- Output wheel of a small worm drive in a robot finger joint.
- Mates with a hardened one-start, right-hand worm, cut to envelop it: pitch diameter 4 mm at the waist, axial pitch 0.942 mm, pressure angle 20°, axes crossed at 90° and 5.9 mm apart.
- From the wheel's middle plane: two plain bushes of 5 mm bore start at ±2.3 mm and run outward for 2.3 mm. The housing's outer faces lie at ±5 mm, its chamber is 9 mm in diameter.
- A ground hexagon shaft, 3 mm across flats, passes through and must come out again. Its flats are ground to suit the hardened wheels of each lot.
- It carries a ring magnet, 7.5 mm outside, 5.84 mm bore, 1 mm thick.
- Torque 1.25 N m rated, 1.8 peak, both ways, at up to 110°/s.
- Greased, and sealed by an O-ring on each hub, in the outer 0.65 mm of its bush.
- 1,400 a year.

The centre distance leaves a pitch radius of 5.9 − 2 = 3.9 mm, which at module 0.3 is 26 teeth. Peak force at the teeth is 1.8 N m / 3.9 mm = 462 N, so the wheel is 42CrMo4, hardened after cutting and lapped with its worm.

The teeth are plain involutes, 2.4 mm wide and twisted by the worm's 4.3° lead. An ordinary hob cuts them; the worm does the enveloping, so the wheel needs no throat.

Teeth and hubs are one piece, 10 mm long. The hubs are 4.98 mm in diameter, for 0.02 mm of play in the bushes. Shoulders of 5.8 mm set the end float at 0.06 mm in all, and one of them centres the magnet.

A broached hexagon, 3.005 mm across flats, makes a push fit on the shaft. It leaves about 0.75 mm of hub over its corners. Chamfers at both ends lead the shaft in.

The part in build123d (millimetres):

```python
"""Small wheel. The constants and Size describe its whole joint module; the wheel takes only a few of them."""

import math
from dataclasses import dataclass
from build123d import *

GEAR_MODULE = 0.3  # a stock hob
PRESSURE_ANGLE = 20
WORM_D = 4
WHEEL_FACE = 2.4
WASHER_T = 0.5
END_FLOAT = 0.01  # the worm's, along its own axis; the wheel's is WHEEL_FLOAT
PLUG_RUN_OUT = 0.55
PLUG_PILOT = 1.3
CAP_T = 0.7
NOSE_LENGTH = 2.4
MODULE_W = 10
UNDER_WORM = 5.2  # worm's axis to the housing's bottom
BEARING_W, LIP_T = 2.3, 0.4
HUB_PLAY, WHEEL_FLOAT = 0.02, 0.06
WHEEL_PLAY = 0.005
FOOT_X = 0.5
CORNER_R, LEAD_IN = 1.5, 0.3
LID_SCREW_Z, LID_SCREW_GAP = -2.1, 1.8  # the screw under the bolt; the last screw's distance from the corner's centre
BOARD_T = 0.8
TONGUE_WALL = 0.4
POCKET_W, POCKET_PLAY = 2, 0.1  # the tongue's pocket, filled with resin
FLOOR_T, FLOOR_PLAY = 1.5, 0.02  # a link's gripping wall, which lies on the housing's top


@dataclass(frozen=True)
class Size:
    """One size of joint module, and the fork that takes it."""

    name: str
    teeth: int
    thread_half: float  # half the length of the thread
    thrust: float  # waist to the faces of bush and plug
    arch: float  # housing radius over the wheel
    rear: float  # axis to the reducer's face
    hub_d: float  # bore of the wheel's bushes
    shaft_af: float
    drive_l: float  # reducer and motor
    board_z: float  # underside of the driver board
    bow: float  # length of flex that hangs free behind the shaft
    bolt: tuple
    wings: tuple  # from the reducer's face
    seam: float  # axis to the root face of the link that carries the module
    face: float  # axis to that link's gripping face

    wheel_r = property(lambda s: s.teeth * GEAR_MODULE / 2)
    centres = property(lambda s: s.wheel_r + WORM_D / 2)
    cavity_d = property(lambda s: 2 * (s.wheel_r + GEAR_MODULE) + 0.6)
    top = property(lambda s: s.face - FLOOR_T - FLOOR_PLAY)
    bottom = property(lambda s: s.centres + UNDER_WORM)
    bearing_d = property(lambda s: s.hub_d + 2)
    lip_d = property(lambda s: s.hub_d + 0.4)
    magnet_d = property(lambda s: 2 * s.wheel_r - 0.3)
    step_d = property(lambda s: s.hub_d + 0.8)
    tongue = property(lambda s: s.rear - s.cavity_d / 2 - TONGUE_WALL - POCKET_PLAY)
    pocket_z = property(lambda s: s.board_z + BOARD_T + POCKET_PLAY / 2 - POCKET_W / 2)
    duct_roof = property(lambda s: s.board_z - WING_PLAY)
    wing_roof = property(lambda s: s.board_z + BOARD_T + WING_PLAY)
    collar = property(lambda s: s.thrust - WASHER_T - END_FLOAT / 2)  # waist to each of the worm's thrust faces
    tail = property(lambda s: s.rear + 0.5)  # waist to the worm's driven end
    nose = property(lambda s: s.arch - CAP_T - 0.1)  # and to its other end
    flat_from = property(lambda s: s.rear - NOSE_LENGTH - 0.4)
    plug_l = property(lambda s: s.arch - s.thrust)
    plug_tapped = property(lambda s: s.plug_l - PLUG_PILOT + PLUG_RUN_OUT)
    low = property(lambda s: CORNER_R - s.bottom)
    feet = property(lambda s: [(FOOT_X, s.low), (s.rear - CORNER_R, s.low)])
    lid_screws = property(lambda s: [(CORNER_R - s.arch, s.low), (FOOT_X, s.low), (s.rear - CORNER_R, LID_SCREW_Z), s.long_screw])
    long_screw = property(lambda s: (s.rear - CORNER_R - LID_SCREW_GAP, s.low))  # its hole is deeper, for a screw through a shell or lid
    dowel = property(lambda s: (s.bolt[0], -s.centres))
    cheek = property(lambda s: s.seam - 0.4)  # radius of the fork round the shaft
    cheek_top = property(lambda s: s.seam - 1)
    boss = property(lambda s: s.shaft_af / 2 + 1)  # what the flex's duct leaves round the shaft


SMALL = Size("Small", teeth=26, thread_half=2.3, thrust=3, arch=5.4, rear=8, hub_d=5, shaft_af=3, drive_l=18.5, board_z=0.2, bow=21.2,
             bolt=(6.2, 2.6), wings=(2.5, 13), seam=4, face=5.8)
HELIX = math.degrees(math.atan(GEAR_MODULE / WORM_D))
WING_PLAY = 0.2
HALF = MODULE_W / 2
BEARING_FACE = HALF - LIP_T - BEARING_W


def contour(*corners):
    """A polygon; a corner (u, v, r) is rounded."""
    points = [corner[:2] for corner in corners]
    clockwise = sum(a[0] * b[1] - b[0] * a[1] for a, b in zip(points, points[1:] + points[:1])) < 0
    with BuildSketch() as sketch:
        Polygon(*(points[::-1] if clockwise else points), align=None)
        for u, v, r in (corner for corner in corners if len(corner) > 2):
            fillet(sketch.vertices().sort_by_distance((u, v, 0))[0], r)
    return sketch.sketch


def hexagon(across_flats):
    with BuildSketch() as sketch:
        RegularPolygon(across_flats / 2, 6, major_radius=False)
    return sketch.sketch


def along_z(sketch, z0, z1, mode=Mode.ADD):
    """Extrudes a sketch in (x, y)."""
    return extrude(Plane.XY.offset(z0) * sketch, z1 - z0, dir=(0, 0, 1), mode=mode)


def turned(*corners, mode=Mode.ADD):
    """Revolves a profile in (r, z) about Z."""
    return revolve(Plane.XZ * contour(*corners), Axis.Z, mode=mode)


def lead_in(d, at, inward):
    """The chamfer at the mouth of a bore."""
    add(Solid.make_cone(d / 2 + LEAD_IN, d / 2 - LEAD_IN, 2 * LEAD_IN, Plane(at, z_dir=inward)), mode=Mode.SUBTRACT)


def half_tooth(s, r):
    """Half the angle that the wheel's involute tooth takes up at that radius."""
    base = s.wheel_r * math.cos(math.radians(PRESSURE_ANGLE))
    pitch, there = (math.acos(min(1, base / radius)) for radius in (s.wheel_r, r))
    return math.pi / 2 / s.teeth + math.tan(pitch) - pitch - math.tan(there) + there


def wheel_hub(s):
    """From the end face to the shoulder for the bearing."""
    hub, shoulder = (s.hub_d - HUB_PLAY) / 2, BEARING_FACE - WHEEL_FLOAT / 2
    return [(hub - LEAD_IN, HALF), (hub, HALF - LEAD_IN), (hub, shoulder), (s.step_d / 2, shoulder)]


s = SMALL

pitch, twist = 2 * math.pi / s.teeth, WHEEL_FACE * math.tan(math.radians(HELIX)) / s.wheel_r
radii = [s.wheel_r + GEAR_MODULE * share for share in (-1.25, -0.6, 0, 0.5, 1)]

def flank(tooth, side):
    angles = [tooth * pitch - twist / 2 + side * half_tooth(s, r) for r in radii]
    return [(r * math.cos(angle), r * math.sin(angle)) for r, angle in zip(radii, angles)]

with BuildSketch(Plane.XY.offset(-WHEEL_FACE / 2)) as teeth:
    with BuildLine():
        for k in range(s.teeth):
            Spline(*flank(k, -1))
            Line(flank(k, -1)[-1], flank(k, 1)[-1])
            Spline(*flank(k, 1)[::-1])
            Line(flank(k, 1)[0], flank(k + 1, -1)[0])
    make_face()
with BuildPart() as part:
    add(Solid.extrude_linear_with_rotation(teeth.sketch.face(), (0, 0, 0), (0, 0, WHEEL_FACE), math.degrees(twist)))
    turned((0, HALF), *wheel_hub(s), *[(r, -z) for r, z in reversed(wheel_hub(s))], (0, -HALF))
    along_z(hexagon(s.shaft_af + WHEEL_PLAY), -HALF, HALF, Mode.SUBTRACT)
    for side in (-1, 1):
        lead_in(s.shaft_af + LEAD_IN, (0, 0, side * HALF), (0, 0, -side))

result = part.part
```
